- One part for three places in a robot's wrist, where a drive turns a corner at 1:1. Need: 4,500 a year.
- Positions along the shaft are measured from the apex of the mitre pair.
- Mate in every place: a straight mitre, module 3, 14 teeth, 8 mm wide, 20° pressure angle.
- Places 1 and 2: bearings 20 × 42 × 12 at 30–42 and 64–76, then a spur gear, bore 20, at 76–98.
- Place 3: one bearing 20 × 52 × 15 at 30–45, which must be held on the shaft, then a reducer's 20 mm socket from 76 to its floor at 106.
- Gear and socket take a key 6 wide and 18 long.
- Backlash is set with 0.5 mm shims behind the teeth; end play is taken up by another before the retaining ring.
- The teeth turn in a bore of 47.5 mm.
- Up to 31 N m; up to 3,000 rpm; grease.

Could the gear be keyed on? No: a 20 mm bore with its keyway reaches 12.8 mm from the axis, and the tooth roots at the toe lie at 13.4. Gear and shaft are therefore one piece of 16MnCr5.

The 14 teeth measure 46.2 mm over their tips and clear the 47.5 mm bore. At 31 N m the tooth force is 1,700 N and the bending stress about 260 MPa by Lewis, which calls for a hardened case.

Behind the teeth a 26 mm collar ends at 29.5, leaving 0.5 mm for the shim. The 20 mm journal runs to 102.5, short of the socket's floor. It has two circlip grooves. The one at 98.5 holds the spur gear; the one at 45.5 holds the single bearing in place 3 and stays empty elsewhere. One keyway, at 78–96, serves gear and socket alike.

The shaft is turned from bar, teeth and keyway are milled, and the journal is ground after hardening. In a plain corner at the collar the wheel would leave a fillet, and the flat shim would ride up on it instead of lying against the collar. A groove therefore runs round the journal at 29.5–31.5, 0.3 mm deep, and the wheel runs out in it. Its corner radii are 0.2 mm, less than its depth, so that they too stay clear of the shim.

The part in CadQuery (millimetres):

```python
"""Small mitre shaft."""

import math
import cadquery as cq

LEAD_IN = 0.6

PRESSURE_ANGLE = math.radians(20)
BACKLASH = 0.04  # in modules; half of it comes off a gear's teeth

# A straight mitre gear with its apex at the origin and its back toward +z
MODULE, COUNT, FACE = 3, 14, 8
PITCH_R = MODULE * COUNT / 2
TOE = 1 - FACE / (PITCH_R * math.sqrt(2))

TRANSFER_LENGTH = 22
CROSS_SHAFT_D = 20
CLIP_WIDTH, CLIP_GROOVE_D = 1.2 + 0.1, 19  # DIN 471
KEY_WIDTH, KEY_LENGTH, KEY_SUNK = 6, 18, 3.5  # DIN 6885 A
BEARING_WIDTH = 15  # 6304
SHIM = 0.5
CARTRIDGE_LENGTH = 46
LEFT_HUB = 76
BEVEL_SHOULDER = LEFT_HUB - CARTRIDGE_LENGTH  # from the apex to a small bevel shaft's first bearing
MITRE_HUB_D = 26
RELIEF = 0.3, 2, 0.2  # the groove at the collar in which the grinding wheel runs out: depth, width and corner radius
TILT_CLIP = BEVEL_SHOULDER + BEARING_WIDTH


def corner(share, height):
    """(radius, z) of the tooth at that share of the cone's length, so many modules above the pitch cone."""
    rise = height * MODULE / math.sqrt(2)
    return round(share * (PITCH_R + rise), 1), round(share * (PITCH_R - rise), 1)


def flank(module, count, over=0):
    """Points (radius, angle from the tooth's middle) from the root to the tip, or so far over it."""
    base = module * count / 2 * math.cos(PRESSURE_ANGLE)
    root, tip = module * (count - 2.5) / 2, module * (count + 2) / 2 + over
    radii = [root] + [base + share * (tip - base) for share in (0, 0.1, 0.3, 0.65, 1)]
    thick = (math.pi - BACKLASH) / (2 * count) + math.tan(PRESSURE_ANGLE) - PRESSURE_ANGLE
    angles = [math.acos(min(1, base / r)) for r in radii]
    return [(r, thick - math.tan(a) + a) for r, a in zip(radii, angles)]


def gap_at(share):
    """The outline of the gap between two teeth, on the back cone at that share of the cone's length."""
    module, count = MODULE * share, COUNT * math.sqrt(2)
    second = [(r * math.cos(math.pi / count - a), r * math.sin(math.pi / count - a))
              for r, a in flank(module, count, 0.2)]
    first = [(x, -y) for x, y in second]
    back_cone = cq.Plane(origin=(0, 0, 2 * PITCH_R * share), xDir=(1, 0, -1), normal=(1, 0, 1))
    return (
        cq.Workplane(back_cone)
        .moveTo(*first[5])
        .threePointArc(first[4], first[3])
        .threePointArc(first[2], first[1])
        .lineTo(*first[0])
        .lineTo(*second[0])
        .lineTo(*second[1])
        .threePointArc(second[2], second[3])
        .threePointArc(second[4], second[5])
        .lineTo(second[5][0] + module, second[5][1])
        .lineTo(first[5][0] + module, first[5][1])
        .close()
        .val()
    )


# The shim behind the teeth is picked to set the backlash, and that under the circlip to take up the end play
end, collar = LEFT_HUB + TRANSFER_LENGTH, BEVEL_SHOULDER - SHIM
tail = end + 4.5
hub_r, shaft_r = MITRE_HUB_D / 2, CROSS_SHAFT_D / 2
depth, width, radius = RELIEF
floor_r = shaft_r - depth
bend = radius * (1 - math.sqrt(0.5))

# Blank, with the relief groove at the collar
result = (
    cq.Workplane("XZ")
    .moveTo(0, corner(TOE, -1.5)[1])
    .lineTo(*corner(TOE, -1.5))
    .lineTo(*corner(TOE, 1))
    .lineTo(*corner(1, 1))
    .lineTo(*corner(1, -1.6))
    .lineTo(hub_r, corner(1, -1.6)[1])
    .lineTo(hub_r, collar - LEAD_IN)
    .lineTo(hub_r - LEAD_IN, collar)
    .lineTo(floor_r + radius, collar)
    .threePointArc((floor_r + bend, collar + bend), (floor_r, collar + radius))
    .lineTo(floor_r, collar + width - radius)
    .threePointArc((floor_r + bend, collar + width - bend), (floor_r + radius, collar + width))
    .lineTo(shaft_r, collar + width)
    .lineTo(shaft_r, tail - LEAD_IN)
    .lineTo(shaft_r - LEAD_IN, tail)
    .lineTo(0, tail)
    .close()
    .revolve(360, (0, 0, 0), (0, 1, 0))
)

# Circlip grooves
for z in (TILT_CLIP, end):
    groove = (
        cq.Workplane("XY", origin=(0, 0, z + SHIM))
        .circle(shaft_r + 2)
        .circle(CLIP_GROOVE_D / 2)
        .extrude(CLIP_WIDTH)
    )
    result = result.cut(groove)

# Gaps between the teeth
gap = cq.Workplane(obj=cq.Solid.makeLoft([gap_at(TOE - 0.08), gap_at(1.02)], True))
for k in range(COUNT):
    result = result.cut(gap.rotate((0, 0, 0), (0, 0, 1), (k + 0.5) * 360 / COUNT))

# Keyway on the shaft's crown, toward +x
keyway = (
    cq.Workplane("YZ", origin=(shaft_r - KEY_SUNK, 0, LEFT_HUB + TRANSFER_LENGTH / 2))
    .slot2D(KEY_LENGTH, KEY_WIDTH, 90)
    .extrude(KEY_SUNK + 0.5)
)
result = result.cut(keyway)
```
